A hand-turned toggle holds two batteries in a quadcopter. It needs a shaft that joins it to a spring behind its plate. Measure from the plate's inner face. The plate is 4.2 mm thick with a 5.1 mm hole. Behind it sits a compression spring, 9.6 mm outside and 7.2 mm inside, 12.8 mm long when free and 9 mm as fitted, where it pulls with 39 N. The pocket behind the plate is 12 mm deep and 11.4 mm across. In front, the toggle bears on the plate and has a 5 mm bore, 9.6 mm deep, with a 2 mm cross pin 5.5 mm from its bearing face. Turning it a quarter lifts it 0.7 mm over detents. The batteries weigh 26 N and must not push it out much further. It gets wet. 20,000 a year.

The spring must pull the toggle inward, so the shaft needs a head behind the spring and a shank through the plate. The head is 9.8 mm across and 2 mm thick, and covers the 9.6 mm spring. Head and spring take 11 mm of the 12 mm pocket.

Below the head a 6.8 mm shoulder, 8.2 mm long, guides the spring from inside. With the spring at 9 mm it stops 0.8 mm short of the plate. The toggle can therefore clear its 0.7 mm detents, but a shove from the batteries ends with the shoulder against the plate. The shank is 4.9 mm, free to turn in the plate, and reaches 9 mm into the toggle's bore. A 2 mm cross hole takes the pin, 18.7 mm from the head's underside.

Stainless 304 suits the wet and heads well from wire. Turning from 10 mm bar would cut away about 60% of the metal. Only the cross hole is drilled.

CAD program (build123d, mm):

```python
"""Toggle shaft. Origin on the head's underside, 9 mm behind the plate's inner face; Z points away from the plate."""

from build123d import *

LOCK_PLATE = 4.2
LOCK_SHAFT_D = 5
CUT, ASIDE = Mode.SUBTRACT, Mode.PRIVATE


def outline(*corners):
    """A closed sketch through corners (u, v) or (u, v, radius)."""
    with BuildSketch(mode=ASIDE) as sketch:
        Polygon(*[c[:2] for c in corners], align=None)
        for u, v, *radius in corners:
            if radius and radius[0]:
                fillet(sketch.vertices().sort_by_distance((u, v, 0))[0], radius[0])
    return sketch.face()


def turned(profile, axis="z", at=Location(), mode=Mode.ADD):
    """Revolves a profile of (radius, level) corners about an axis."""
    at = at * {"x": Rot(0, 90, 0), "y": Rot(-90, 0, 0), "z": Location()}[axis]
    return revolve(at * Plane.XZ.location * outline(*profile), Axis.Z.located(at), mode=mode)


POINT = 0.3  # a drill's point, in diameters


def hole(at, along, d, depth, **more):
    return dict(at=tuple(at), along=tuple(along), d=d, depth=depth, **more)


def drilled(holes):
    """Cuts drilled, reamed and tapped holes; threads are plain, at the major diameter."""
    cutters = []
    for h in holes:
        r, depth = h.get("ream", h["d"]) / 2, h["depth"]
        mouth = [(h["tap"] / 2, 0), (h["tap"] / 2, h["tap_depth"]), (r, h["tap_depth"])] if "tap" in h else [(r, 0)]
        cutters.append(turned([(0, 0), *mouth, (r, depth), (0, depth + 2 * r * POINT)], at=Plane(h["at"], z_dir=h["along"]).location, mode=ASIDE))
    add(cutters, mode=CUT)


DETENT_HEIGHT = 0.7
TOGGLE_BORE, TOGGLE_LIFT, CROSS_PIN, CROSS_PIN_DEPTH, SHOULDER_D = 9, DETENT_HEIGHT + 0.1, (2, 10), 5.5, 6.8
LOCK_SPRING = dict(wire=1.2, outer=9.6, active_coils=3, free_length=12.8, fitted_length=9)  # 39 N, against the packs' 26 N of weight
SHAFT_NECK = LOCK_SPRING["fitted_length"] + LOCK_PLATE


def toggle_shaft_profile():
    """Its shoulder meets the lock plate as the toggle clears its detents, so the packs cannot draw it further."""
    r, length, shoulder = LOCK_SHAFT_D / 2 - 0.05, SHAFT_NECK + TOGGLE_BORE, TOGGLE_LIFT - LOCK_SPRING["fitted_length"]
    return [(0, -length), (r - 0.4, -length), (r, 0.7 - length), (r, shoulder), (SHOULDER_D / 2, shoulder), (SHOULDER_D / 2, 0), (4.9, 0), (4.9, 1.6), (4.5, 2), (0, 2)]


def toggle_shaft_holes():
    return [hole((0, LOCK_SHAFT_D / 2, -SHAFT_NECK - CROSS_PIN_DEPTH), (0, -1, 0), CROSS_PIN[0], LOCK_SHAFT_D + 0.5)]


machined = True

with BuildPart() as shaft:
    turned(toggle_shaft_profile())
    if machined:
        drilled(toggle_shaft_holes())

result = shaft.part
```
